We need the door that closes the battery bay under a radio-controlled toy board. Children must not open it without a tool.

Datum: the floor, on the centre line under the rear axle; Y forwards, Z up. The bay's opening is 57.2 wide and runs from Y 25.0 to 84.0. The chassis floor round it lies from Z 10.5 to 12.1; ahead of Y 86 it steps up to 14.6. The bay's rear wall has two notches, 8.6 wide at X ±13 and open up to Z 14.5. They cut through the floor too, back to Y 23.3, with clear floor behind them.

At the front an M2 brass insert opens downwards at (0, 90, 12.5). Its M2 x 6 screw has a head 4 across and 1.6 high, and a 0.5 retaining washer sits between door and insert. Four AA cells, 14.3 across and 23 g each, lie across the bay with axes at Z 19.3. Stay above Z 7. Make 100,000 a year.

The door must locate itself at the rear, close with one screw and keep the cells from dropping.

I mould it in ABS. The plate is 56.7 x 58.5 x 1.6 mm, 0.25 mm clear of the opening on every side. Two hooks, 8 mm wide, pass through the notches and lie 0.1 mm above the chassis floor, so the door tips in and one screw is enough. Nothing lies under the hooks, so blocks on the mould form their undersides without slides.

A panel 47 mm wide stands 1.6 mm below the plate and runs forward to the screw. The plate is hollowed behind it, which keeps the wall even. The screw's head seats at Z 10.6 and ends at 9.0, inside the panel's face at 8.8, so it doesn't catch on the floor.

Two ribs at X ±13 rise to Z 12.1, just under the cells at 12.15. They stop rattle and stiffen the panel.

The model, in CadQuery:

```python
"""Battery door."""

import cadquery as cq

DRAFT = 0.75
PEG_DRAFT = 3
PLAY, SNUG = 0.1, 0.05                      # a side: sliding, and located
RIGHT, LEFT = 1, -1
HANDS = (RIGHT, LEFT)
CLEAR_D = 2.5
WELL_D = 4.6
TUBE_D = 6.9
FLOOR_Z = 10.5
FLOOR_T = 1.6
CELL_D = 14.3
CELL_PITCH = 14.7
CELL_Z = 19.3
BAY_Y = 54.5
CELL_COUNT = 4
BAY_W = 57.2
BAY_L = CELL_COUNT * CELL_PITCH + 0.2
DOOR_Z, DOOR_T, DOOR_PANEL_W, DOOR_SCREW, DOOR_TAB_X, DOOR_TAB_W = 10.4, 1.6, 47, (0, 90), 13, 8
DOOR_PLAY = 0.25
DOOR_SEAT = DOOR_Z + 0.2
DOOR_RIB_X = 13


def box(x0, x1, y0, y1, z0, z1, draft=0, radius=0):
    """A block, drawn at z0, that narrows towards z1."""
    outline = cq.Sketch().rect(x1 - x0, y1 - y0)
    if radius:
        outline = outline.vertices().fillet(radius)
    centre = ((x0 + x1) / 2, (y0 + y1) / 2, z0)
    return cq.Workplane("XY", origin=centre).placeSketch(outline).extrude(z1 - z0, taper=draft)


def pin(at, d, z0, z1, draft=0):
    """A round pin along Z, of diameter d at z0, that narrows towards z1."""
    return cq.Workplane("XY", origin=(*at, z0)).circle(d / 2).extrude(z1 - z0, taper=draft)


half, y0, y1, top = BAY_W / 2 - DOOR_PLAY, BAY_Y - BAY_L / 2 + DOOR_PLAY, BAY_Y + BAY_L / 2 - DOOR_PLAY, DOOR_Z + DOOR_T
panel = DOOR_PANEL_W / 2

door = (
    box(-half, half, y0, y1, DOOR_Z, top, PEG_DRAFT, 0.5)
    .union(box(-panel, panel, y0 + 6, DOOR_SCREW[1] + 5, DOOR_Z, DOOR_Z - DOOR_T, PEG_DRAFT, 2))
    .union(pin(DOOR_SCREW, TUBE_D + 0.4, DOOR_Z, top, DRAFT))
    .cut(box(1.5 - panel, panel - 1.5, y0 + 7.5, y1 - 1.5, top, DOOR_Z, 10, 1))
)

for h in HANDS:
    door = door.union(box(h * DOOR_RIB_X - 0.5, h * DOOR_RIB_X + 0.5, y0 + 6, y1 - 1,
                          DOOR_Z - 0.5, CELL_Z - CELL_D / 2 - SNUG, DRAFT))

hook = FLOOR_Z + FLOOR_T + PLAY
for h in HANDS:
    tab = (
        cq.Workplane("YZ", origin=(h * DOOR_TAB_X, 0, 0))
        .polyline([(y0 + 0.2, top - 1), (y0 - 0.9, top - 0.6), (y0 - 1.2, hook), (y0 - 4, hook), (y0 - 4, hook + 0.7),
                   (y0 - 3.2, hook + 1.2), (y0 + 0.8, hook + 1.2), (y0 + 2, top - 0.5)])
        .close()
        .extrude(DOOR_TAB_W / 2, both=True)
    )
    door = door.union(tab)

door = (
    door
    .cut(pin(DOOR_SCREW, CLEAR_D, DOOR_Z - 1, top + 1))
    .cut(pin(DOOR_SCREW, WELL_D, DOOR_SEAT, DOOR_Z - 2, -DRAFT))
)

result = door
```
